We need the piece that holds one end of a suspension pin in a driverless hospital vehicle. One stands on each side of a swinging arm, with 63.5 mm between the two, and there are two such arms; that makes 2,000 a year.

All positions are from the pin's axis. The pin is 20 mm, level and crosswise. The 4.76 mm steel floor has its top face 45.2 below; openings in it can be cut to suit. A cross rib, to which the piece is also joined, runs from 11 to 16 ahead and stands out past the piece's outer face; it too can be opened for the piece. A 14 mm square tie bar lies on the floor, from 12 to 26 behind. A 44 × 20 keeper locks the pin from the outer face: two M5 screws 28 apart, on a line 16 from the axis, on whichever side a driver can reach. The tyre begins 69 behind.

Worst load is 2 kN upward from the pin, on which the frame rests, with 540 N along it. Indoors, occasionally wet.

The two plates of a pair must end up on one axis although heat will pull the frame about. I weld them in first and ream the 20 mm hole through both afterwards. That suits a flat laser-cut plate of S235, painted with the frame. A hole cut at its finished 20 mm would leave nothing to ream. The laser therefore cuts it at 18, as the model has it, which leaves 1 mm all round; a core drill then opens both plates to 19.7 in one setting, and the reamer follows.

At 9.53 mm thick, the pin presses with 2,000 / (20 × 9.53) = 10.5 MPa. The push along the pin bends the 38 mm foot with 540 N × 45 mm, about 42 MPa even without help from the tie.

A 24 mm tab drops into a floor slot and sets the position to a few tenths; a gauge between the two plates holds their gap while they are welded. Behind it the lower corner is notched, 14 wide and 14.2 high, so that the tie bar passes underneath and can be welded.

The keeper's two M5 threads lie behind the pin. In front, above or below, the 44 mm keeper would run into the cross rib. The plate reaches 26 from the axis in front, behind and above, which leaves 16 mm of steel round the reamed hole and room for those threads.

The model, in build123d:

```python
"""Pivot lug. It passes through the cross rib; the keeper lies behind the pin, where a driver reaches it.

Drawn in the vehicle's axes: the front is -y, z is the height above the ground, and the pin's axis lies at y = -184, z = 80.
"""

from build123d import *

SILL_Z = 27
WALL = 3
T48 = 4.76
T95 = 9.53
FLOOR_Z = SILL_Z + WALL
FLOOR_TOP = FLOOR_Z + T48
TAB, TAB_PLAY = 24, 0.2
PIVOT_Y = -184
PIVOT_Z = 80
PIN_D = 20
PIN_CUT = PIN_D - 2  # as the laser cuts it; once welded in, both lugs are core-drilled to 19.7 and reamed to PIN_D in one setting
KEEPER_PITCH = 28
KEEPER_RISE = 16
LUG_BAR = 14
SIDES = (1, -1)


def rounded_polygon(points):
    """A face through (u, v) or (u, v, corner radius)."""
    with BuildSketch(mode=Mode.PRIVATE) as face:
        turn = sum(a[0] * b[1] - a[1] * b[0] for a, b in zip(points, [*points[1:], points[0]]))
        Polygon(*[p[:2] for p in points[::1 if turn > 0 else -1]], align=None)
        for p in points:
            if len(p) > 2 and p[2]:
                fillet(face.vertices().sort_by_distance((p[0], p[1], 0))[0], p[2])
    return face.face()


def foot_line(a, b, tabs):
    """The lower edge of an upright plate from a to b, with its tabs into the floor."""
    steps = ((-1, FLOOR_TOP), (-1, FLOOR_Z + 1), (1, FLOOR_Z + 1), (1, FLOOR_TOP))
    return [(a, FLOOR_TOP), *[(u + e * TAB / 2, z) for u in tabs for e, z in steps], (b, FLOOR_TOP)]


LUG_REACH = KEEPER_RISE + 10
LUG_TAB_Y = PIVOT_Y - 7
LUG_NOSE = PIVOT_Y + LUG_REACH
LUG_TOP = PIVOT_Z + LUG_REACH


def pivot_holes(u, turn=0):
    """For a pin and its keeper's screws, which lie above it unless they are turned."""
    pin = Pos(u, PIVOT_Z) * Rot(0, 0, turn)
    return [pin * Face(Wire.make_circle(PIN_CUT / 2))] + [pin * Pos(s * KEEPER_PITCH / 2, KEEPER_RISE) * Face(Wire.make_circle(2.5)) for s in SIDES]


back, nose, notch = PIVOT_Y - LUG_REACH, LUG_NOSE, FLOOR_TOP + LUG_BAR + TAB_PLAY
with BuildPart() as lug:
    with BuildSketch(Plane.YZ):
        add(rounded_polygon([*foot_line(back, nose - LUG_BAR, [LUG_TAB_Y]), (nose - LUG_BAR, notch), (nose, notch), (nose, LUG_TOP, 6), (back, LUG_TOP, 6)]))
        add(pivot_holes(PIVOT_Y, -90), mode=Mode.SUBTRACT)
    extrude(amount=T95 / 2, both=True)

result = lug.part
```
